In a servo motor fed from a 325 V link, each side of each coil must be insulated from the iron and from the next phase's coil; with 24 in a motor, 1.2 million are needed a year. With x along the tooth from the motor's axis, the iron round the coil's side is the shoe's back at x = 11.15, the tooth's flank 1.4 mm from its centre line, and the yoke at x = 15.3; the next coil begins at the slot's centre line, 15° from the tooth's, with an insulator of its own. The stack is 20 mm long. Each tooth is a separate segment until it is wound, and a plastic cap at each end carries the wire over the iron's end face, on a saddle as wide as the tooth and 1.4 mm high. The wire is wound straight onto the tooth with the insulator already in place, and the winding may reach 130 °C.

Every tenth of a millimetre here is taken from the copper, so the insulation is a film: polyester, 0.125 mm thick, cut from the reel and creased along four folds.

It follows the shoe, the flank and the yoke. Two flaps then close the open side along the slot's centre line. They stand open while the tooth is wound and are folded over the coil afterwards, so the wire can be laid freely. The short flap reaches 1.4 mm from the shoe and laps over the long one by 0.9 mm, which leaves no straight gap to the next coil. As that coil has a film too, at least two layers lie between phases.

The film is 22 mm long and stands 1 mm out of the stack at each end, so the wire doesn't touch the iron's edge where it turns.

The model, in CadQuery:

```python
"""Slot liner. Wraps the coil's side at +y; its middle lies on z = 0. Its creased flaps stand open for winding, and two films part each phase from the next."""

import math
import cadquery as cq

TEETH, SHEET, SHEETS = 12, 0.5, 40
STACK_L = SHEET * SHEETS
TOOTH_W = 2.8
SLOT_IN = 11.15
SLOT_OUT = 15.3
LINER_T, LINER_OVER, LINER_R, LINER_FLAP, LINER_LAP, LINER_GAP = 0.125, 1, 0.2, 1.4, 0.9, 0.02  # the short flap laps over the long one


def tan(angle):
    return math.tan(math.radians(angle))


HALF_PITCH = 180 / TEETH


def short_flap(x):
    """The middle of the film, where it runs beside the slot's centre line."""
    return x * tan(HALF_PITCH) - (LINER_GAP + LINER_T / 2) / math.cos(math.radians(HALF_PITCH))


def long_flap(x):
    """The middle of the long flap, which leans in under the short one."""
    return short_flap(x) - (LINER_T + LINER_GAP) * (SLOT_OUT - x) / (SLOT_OUT - SLOT_IN - LINER_FLAP)


def liner_line():
    """The middle of the film: from the short flap's tip past the tooth's shoe, flank and yoke to the long flap's tip."""
    shoe, flank, yoke, short, long = SLOT_IN + LINER_T / 2, (TOOTH_W + LINER_T) / 2, SLOT_OUT - LINER_T / 2, SLOT_IN + LINER_FLAP, SLOT_IN + LINER_FLAP - LINER_LAP
    return [(short, short_flap(short)), (shoe, short_flap(shoe)), (shoe, flank), (yoke, flank), (yoke, long_flap(yoke)), (long, long_flap(long))]


points = [cq.Vector(x, y, 0) for x, y in liner_line()]
path = cq.Wire.makePolygon(points).fillet(LINER_R + LINER_T / 2)

liner = (
    cq.Workplane(cq.Plane(origin=points[0], xDir=(0, 0, 1), normal=points[1] - points[0]))
    .rect(STACK_L + 2 * LINER_OVER, LINER_T)
    .sweep(path)
)

result = liner
```
